- Carries the rubber mount under the tail of a diesel engine's pump stack, in a tracked slope carrier.
- Datum: the centre of a window, 64 wide and 60 high, in the vertical rear face of a steel cross beam. The face is flat for 35 mm above and below the datum.
- The mount is 68 mm across. It sits 35 above the datum, its axis 45 behind the face, and is held by an M10 bolt from below, with a washer under its head. Its place can be 1 mm out.
- Four hose ends, 22 mm thick, come out of the window at 16 to each side and 15 above and below the datum. They end 38 behind the face, and their 12 mm hoses run on under the mount. They must stay free, and reachable with a spanner from below.
- Load: 550 N standing, three times that over bumps.
- Oil, mud, vibration. 150 a year.

The mount has to stand right over four hoses, so the bracket is a bridge: an upside-down channel, welded by its end to the beam. It is laser cut from 6 mm S355 and folded twice, which needs no tooling at 150 a year.

Outside it is 110 wide, leaving 98 between the legs, well clear of the hose ends. The top lies at the mount's height, and the underside is open for spanners and for the M10 bolt. The channel is 83 long and ends 4 mm beyond the mount's rim.

The 55 mm legs make it stiff. With 1,650 N at 45 mm from the beam, the moment is 74 N m. On a section modulus of about 9.1 cm³ that gives 8 MPa, so the weld and the mount settle the matter, not the plate. The hole is 12 mm for the M10 bolt, which takes up the 1 mm of scatter.

The part in CadQuery (millimetres):

```python
"""Pump bracket. It bridges the four hose ends.

The origin is on its top, at the mount's axis: 35 above the brief's datum and 45 behind the beam's face. x points away from the beam, z up.
"""

import cadquery as cq

CLEAR = {3: 3.4, 4: 4.5, 5: 5.5, 6: 6.6, 8: 9, 10: 11, 12: 13.5, 16: 17.5, 20: 21}  # clearance holes
GUIDES = (-430, 345)
GUIDE = 110
TAIL_MOUNT, TAIL_BRACKET_T = (-330, 0, 355), 6  # fifth mount, under the pumps: it takes a quarter of the pack's weight

back = GUIDES[0] + GUIDE / 2 - TAIL_MOUNT[0]
length = 38 - back

inside = (
    cq.Workplane("XY", origin=(back, 0, -55))
    .box(length, 110 - 2 * TAIL_BRACKET_T, 55 - TAIL_BRACKET_T, centered=(False, True, False))
    .edges("|X and >Z")
    .fillet(8)
)

result = (
    cq.Workplane("XY", origin=(back, 0, -55))
    .box(length, 110, 55, centered=(False, True, False))
    .edges("|X and >Z")
    .fillet(8 + TAIL_BRACKET_T)
    .cut(inside)
    .faces(">Z")
    .workplane(origin=(0, 0, 0))
    .hole(CLEAR[10] + 1, TAIL_BRACKET_T)
)
```
